Back end of a furnace head. It closes the outer sleeve and guides a hot can that lengthens as it warms. Datum: the sleeve's rear end plane, z outwards (rearwards); angles about z from straight down. All sizes in mm.
- Sleeve bore Ø58, outside Ø60, with a weld bead inside at −18°.
- One M3 screw through the sleeve at −33.75°, z −4.5, reaching in to radius 24.4. It holds the cap and earths it.
- Can: Ø42. Its end plate has toes on a Ø43.6 circle, and its back face is at z 1.5 when cold. It moves 0.75 outwards when hot and must stay centred and free.
- Cap at 135 °C, wiped cold with ethanol.
- 3,000 a year.

The can needs a smooth, round guide, and the sleeve a close-fitting plug. One turned piece of aluminium 6061-T6 gives both.

The pocket is Ø44, so the toes slide with 0.2 mm all round. Its floor is at z 3, 1.5 mm behind the cold can, twice the 0.75 mm that it grows. The outer face is at z 5, which leaves a 2 mm floor.

Outside, a Ø57.6 spigot reaches 8 mm into the sleeve, and its shoulder meets the sleeve's end. A shallow scallop, 0.8 mm deep, clears the weld bead and runs the spigot's whole length. Between pocket and spigot the wall is 6.8 mm, so the radial screw has 4.4 mm of thread and ends before the pocket. The threads stay bare for the earth contact, and the outer edge is chamfered 0.5 mm.

The model, in build123d:

```python
"""Rear cap. The can's end plate slides in its pocket"""

from build123d import *

M3 = 3
GUARD_D = 60
GUARD_T = 1
VENT_STEP = 22.5
VENT_ROWS = [(k + 0.5) * VENT_STEP for k in range(1, 15)]  # angles of the sleeve's rows of vents; the cap's screw lines up with the first
GUARD_SEAM, RELIEF_D, RELIEF = 18, 8, 0.8  # the seam's angle, and the spigots' relief for its bead
CAP_T = 5
EDGE = 0.5
SEAM_EDGE = 0.3
SPIGOT_D, SPIGOT_L, POCKET_D, REAR_POCKET = GUARD_D - 2 * GUARD_T - 0.4, 8, 44, 3
CAP_SCREW_ANGLE, CAP_SCREW_IN = VENT_ROWS[0], 4.5  # a screw from below holds, keys and earths each cap


def turned(*profile):
    """A round piece about z, from its (radius, z) outline."""
    with BuildPart() as p:
        with BuildSketch(Plane.XZ):
            with BuildLine():
                Polyline(*profile, close=True)
            make_face()
        revolve(axis=Axis.Z)
    return p.part


def radial(angle, z, radius):
    """A place on a tube about z, facing outward."""
    return Rot(0, 0, angle) * Pos(radius, 0, z) * Rot(0, 90, 0)


DOWN = (Align.CENTER, Align.CENTER, Align.MAX)


def cap_blank(hand, *floor):
    """z = 0 is the shoulder that meets the end of the sleeve, here called the guard; floor is the bottom of the pocket, and hand is -1 at the rear."""
    r, s = GUARD_D / 2, SPIGOT_D / 2
    with BuildPart() as p:
        add(turned((0, CAP_T), (r - EDGE, CAP_T), (r, CAP_T - EDGE), (r, SEAM_EDGE), (r - SEAM_EDGE, 0), (s, 0), (s, EDGE - SPIGOT_L),
                   (s - EDGE, -SPIGOT_L), (POCKET_D / 2, -SPIGOT_L), *floor))
        with PolarLocations(s - RELIEF + RELIEF_D / 2, 1, hand * GUARD_SEAM):
            Cylinder(RELIEF_D / 2, SPIGOT_L, align=DOWN, mode=Mode.SUBTRACT)
        with Locations(radial(hand * CAP_SCREW_ANGLE, -CAP_SCREW_IN, s)):
            Hole(M3 / 2, SPIGOT_L)
    return p.part


result = cap_blank(-1, (POCKET_D / 2, REAR_POCKET), (0, REAR_POCKET))
```
